Two steering axes of a pipe robot cross at right angles, and one piece must join them and hold the second axis's motor. Take the crossing as datum. Along the bend axis, one side meets a 4 mm bearing at 10.9 mm, held by a shoulder screw with 4 mm of M3 thread. The other side, from 14.7 mm inward, receives an 8.4 mm square clutch cup with its springs, 7.4 mm deep in all, and a magnet of 12 mm bore, 3 mm thick. Along the swing axis stands a motor 13 mm across and 41 mm long, its face 1.6 mm above the datum, under a 6 × 13 × 5 mm bearing. Below the datum, a bearing of 15 mm bore starts at 13.2 mm, with a magnet of 16 mm bore above it. The driven frame begins 9.5 mm above. The clutch passes 0.45 N m. Three are made a year.

Putting the motor inside the pivot saves the room of a separate bracket. The swing axis is therefore a sleeve: bored 13.1 mm for the motor and turned to 14.98 mm outside for the thin bearing, with a wall of 0.94 mm. It is cut from 6061-T6, sleeve and bores on the lathe first, then the outline and pin ends on the mill.

Above the motor's face a 1.2 mm web takes its two screws, and a 12.99 mm seat over it holds the shaft's bearing, which keeps most of the side load off the gearhead.

On the bend axis a 13 mm wide arm holds the clutch in a square socket, and its spring bore stops 0.55 mm short of the motor's bore. The opposite arm is 9 mm wide; its M3 thread has 4.35 mm of metal, enough for the pivot screw to end clear of the motor. Steps of 15.95 and 11.95 mm centre the two magnets.

The part in CadQuery (millimetres):

```python
"""Cross. The swing motor stands in its sleeve, along Z. Along Y it has the pivot screw at its plus end and the bend's clutch at its minus end"""

from math import cos, radians, sin
import cadquery as cq

EDGE = 0.3  # lead-in of bores
SLEEVE_EDGE = 0.2
M16_CLEAR = 1.8
BEARING_FLANGE = 0.6
LAND = 5.2  # a shoulder that touches the inner ring only
PIVOT_BALL_D, PIVOT_BALL_W, PIVOT_BALL_FLANGE = 13, 5, 1.1  # F686ZZ
SWING_BALL_BORE, SWING_BALL_FLANGE = 15, 0.8  # F6702ZZ
PIVOT_SEAT = PIVOT_BALL_D - 0.01
MOTOR_BOSS_D = 6
MOTOR_SCREWS = 10
FACE_SCREWS = [(side * MOTOR_SCREWS / 2, 0) for side in (1, -1)]
HOUSING_BORE = 13.1
PIVOT_WALL = 1.2
PIVOT_FOOT = 2.2
PIVOT_COLLAR_T = 0.7
PIVOT_TOP = PIVOT_FOOT + PIVOT_BALL_W - PIVOT_BALL_FLANGE  # where the bearing's flange lies
PIVOT_HUB = PIVOT_FOOT + PIVOT_BALL_W + PIVOT_COLLAR_T  # where the cone and the driven hub begin
CONE_L = 4.2
CONE_WEAR = 0.2
CUP_FLOOR = PIVOT_HUB + CONE_L + CONE_WEAR
CUP_W = 8.4
CUP_CORNER = 2.6
CUP_END = CUP_FLOOR + 0.9
CLUTCH_ROOM_D, CLUTCH_ROOM_END = 8.3, 15.5
BEND_MAGNET = (16, 12, 3)
SWING_MAGNET = (20, 16, 2)
YOKE_NEAR = 11.5
YOKE_FAR = -16.5
BEND_MOTOR_AT = YOKE_FAR - PIVOT_TOP
SWING_MOTOR_AT = 1.6
CROSS_D, CROSS_ARM_W, CROSS_HUB_W, CROSS_FOOT, CROSS_TOP = 17, 9, 13, -8.5, SWING_MOTOR_AT + PIVOT_TOP
CROSS_LAND, CROSS_FAR = YOKE_NEAR - BEARING_FLANGE, BEND_MOTOR_AT + PIVOT_HUB
FRAME_GAP = 28
SLEEVE_END, SLEEVE_SHOULDER, SLEEVE_VENT = -27, SWING_BALL_FLANGE - FRAME_GAP / 2, (20, -22, 2)  # the vent's angle, height and diameter
SWING_MAGNET_AT = SLEEVE_SHOULDER + 0.3

SLEEVE_D, SLEEVE_MAGNET_D = SWING_BALL_BORE - 0.02, SWING_MAGNET[1] - 0.05
SLEEVE_MAGNET_END = SWING_MAGNET_AT + SWING_MAGNET[2]
CROSS_SLEEVE = [  # diameter and z
    (0, SLEEVE_END),
    (SLEEVE_D - 2 * SLEEVE_EDGE, SLEEVE_END),
    (SLEEVE_D, SLEEVE_END + SLEEVE_EDGE),
    (SLEEVE_D, SLEEVE_SHOULDER),
    (SLEEVE_MAGNET_D, SLEEVE_SHOULDER),
    (SLEEVE_MAGNET_D, SLEEVE_MAGNET_END),
    (CROSS_D, SLEEVE_MAGNET_END),
    (CROSS_D, CROSS_FOOT),
    (0, CROSS_FOOT),
]


def lead_in(d, z, toward=1):
    """The chamfer at the mouth of a bore that starts at z and runs toward +Z or -Z."""
    return cq.Solid.makeCone(d / 2 + EDGE, d / 2 - EDGE, 2 * EDGE, cq.Vector(0, 0, z), cq.Vector(0, 0, toward))


def cup_outline(wall=0.0):
    """The square of a clutch's cup, or what stands a wall's thickness outside it."""
    return cq.Sketch().rect(CUP_W + 2 * wall, CUP_W + 2 * wall).vertices().fillet(CUP_CORNER + wall)


def clutch_room(face):
    """In a driven hub: the socket for the cup, with its lead-in, and the bore for the springs. face: where the motor's face lies along Y."""
    hub = cq.Workplane("ZX", origin=(0, face + PIVOT_HUB, 0))
    socket = hub.placeSketch(cup_outline()).extrude(CUP_END - PIVOT_HUB)
    mouth = (
        cq.Workplane("ZX", origin=(0, face + PIVOT_HUB, 0))
        .placeSketch(cup_outline(EDGE), cup_outline().moved(cq.Location(cq.Vector(0, 0, EDGE))))
        .loft()
    )
    springs = cq.Workplane("ZX", origin=(0, face + CUP_END, 0)).circle(CLUTCH_ROOM_D / 2).extrude(CLUTCH_ROOM_END - CUP_END)
    return socket.union(mouth).union(springs)


def pivot_seat(face):
    """The rooms over a steering motor's face, which lies at z = face: for its boss, its two screws and the bearing."""
    motor = (
        cq.Workplane("XY", origin=(0, 0, face))
        .circle((MOTOR_BOSS_D + 0.1) / 2)
        .pushPoints(FACE_SCREWS)
        .circle(M16_CLEAR / 2)
        .extrude(PIVOT_WALL)
    )
    bearing = cq.Workplane("XY", origin=(0, 0, face + PIVOT_WALL)).circle(PIVOT_SEAT / 2).extrude(PIVOT_TOP - PIVOT_WALL)
    return motor.union(bearing).union(cq.Workplane(obj=lead_in(PIVOT_SEAT, face + PIVOT_TOP, -1)))


def cross_body(far, near):
    """The round middle with its arm toward +Y and its hub toward -Y, the inside corners rounded."""
    height = CROSS_TOP - CROSS_FOOT
    arm = cq.Workplane("XY", origin=(0, near / 2, CROSS_FOOT)).rect(CROSS_ARM_W, near).extrude(height)
    hub = cq.Workplane("XY", origin=(0, far / 2, CROSS_FOOT)).rect(CROSS_HUB_W, -far).extrude(height)
    return (
        cq.Workplane("XY", origin=(0, 0, CROSS_FOOT))
        .circle(CROSS_D / 2)
        .extrude(height)
        .union(arm)
        .union(hub)
        .edges("|Z")
        .edges(cq.selectors.BoxSelector((-7, -7, CROSS_FOOT), (7, 8, CROSS_TOP)))
        .fillet(2.6)
    )


vent_angle, vent_at, vent_d = SLEEVE_VENT
vent_out = cq.Vector(cos(radians(vent_angle)), sin(radians(vent_angle)), 0)
vent_plane = cq.Plane(origin=vent_out * (CROSS_D / 2) + cq.Vector(0, 0, vent_at), xDir=(0, 0, 1), normal=vent_out * -1)

sleeve = cq.Workplane("YZ").polyline([(d / 2, z) for d, z in CROSS_SLEEVE]).close().revolve(360, (0, 0, 0), (0, 1, 0))
land = cq.Workplane("ZX", origin=(0, CROSS_LAND, 0)).circle(LAND / 2).extrude(-0.5)
magnet_seat = cq.Workplane("ZX", origin=(0, CROSS_FAR, 0)).circle((BEND_MAGNET[1] - 0.05) / 2).extrude(BEND_MAGNET[2])
housing = cq.Workplane("XY", origin=(0, 0, SLEEVE_END)).circle(HOUSING_BORE / 2).extrude(SWING_MOTOR_AT - SLEEVE_END)
pivot_screw = cq.Workplane("ZX").circle(3 / 2).extrude(CROSS_LAND)
vent = cq.Workplane(vent_plane).circle(vent_d / 2).extrude(CROSS_D / 2)

cross = (
    sleeve.union(cross_body(CROSS_FAR + BEND_MAGNET[2], CROSS_LAND - 0.5))
    .union(land)
    .union(magnet_seat)
    .cut(housing)
    .cut(cq.Workplane(obj=lead_in(HOUSING_BORE, SLEEVE_END)))
    .cut(pivot_seat(SWING_MOTOR_AT))
    .cut(clutch_room(BEND_MOTOR_AT))
    .cut(pivot_screw)
    .cut(vent)
)

result = cross
```
